The nose of our semi-submersible boat floods, and we want buoyancy in its upper part so that the ballast below keeps it upright. This piece fills the stretch from 93 to 113 mm behind the nose's tip.

Heights are from the nose's axis. The room is round and widens aft: its radius is 40.6 mm at the front of the stretch and 43.3 at the rear. Two ledges carry the piece at 16 mm below the axis; ballast lies underneath. It goes in from the rear. Air trapped further forward has to pass it to reach a vent at the top of the nose, 154 mm from the tip. It should displace at least 65 g of water and must not soak any up at 1 m depth. One a year.

Closed-cell foam keeps water out at this depth and needs no skin. The stretch is 20 mm long, so one slice of 20 mm sheet, laser-cut with straight sides, fills it.

A straight-sided slice has to fit the narrow end, so its radius is 40.5 mm, 0.1 inside the room there. The gap of 2.8 mm at the wide end costs a little buoyancy but saves carving a cone. The underside is a flat at 16 mm below the axis, which sits on the ledges and stops the slice from turning.

At the top, where the air collects, a round notch 6 mm wide and 2.5 deep lets it pass aft to the vent. The remaining face is about 3,820 mm², so the slice displaces some 76 g of water.

CAD program (build123d, mm):

```python
"""Shoulder foam. The origin lies on the nose's axis in the slice's front face, 93 mm behind the tip; Z runs aft and Y up."""

from build123d import *

LARGE, SMALL = 10, 8  # the fittings' threads, M10 x 1.5 and M8 x 1.25
FITTING_FLATS = {LARGE: 16, SMALL: 13}
NOSE_D = 94
NOSE_WALL = 1.8
NOSE_CURVE = 152
NOSE_HANDLES, NOSE_ROOM_HANDLES = ((0, 0), (0, 17), 62), ((3, 0), (17, 22), 72)  # tip, bow and shoulder of the profiles
AIR_WAY_D = 3
FOAM, FOAM_GAP = 20, 0.1
NOSE_FOAM_X = 73
NOSE_FOAMS = ("tip", "shoulder", "nose", "nose")
NOSE_FOAM_Z = -16


def nose_curve(hollow):
    """The profile of the nose's skin, or of the room in it, which ends in a point so that it prints without support."""
    radius = NOSE_D / 2 - hollow * NOSE_WALL
    tip, bow, shoulder_x = NOSE_ROOM_HANDLES if hollow else NOSE_HANDLES
    return Edge.make_bezier(tip, bow, (shoulder_x, radius), (NOSE_CURVE, radius))


def stations(first, slices, kind):
    """Where the foam slices of one kind begin."""
    return [first + k * FOAM for k, other in enumerate(slices) if other == kind]


kind = "shoulder"

room = nose_curve(True).intersect(Plane.YZ.offset(stations(NOSE_FOAM_X, NOSE_FOAMS, kind)[0])).vertices()[0].Y
with BuildPart() as foam:
    with BuildSketch():
        Circle(round(room - FOAM_GAP, 1))
        with Locations((0, round(room))):  # lets the air out of the nose's tip
            Circle(AIR_WAY_D, mode=Mode.SUBTRACT)
        with Locations((0, NOSE_FOAM_Z)):
            Rectangle(NOSE_D, NOSE_D, align=(Align.CENTER, Align.MAX), mode=Mode.SUBTRACT)
            if kind == "nose":  # not this slice: those further aft are slotted to leave a depth sensor in open water
                SlotCenterToCenter(-2 * NOSE_FOAM_Z, FITTING_FLATS[LARGE] + 4, rotation=90, mode=Mode.SUBTRACT)
    extrude(amount=FOAM)

result = foam.part
```
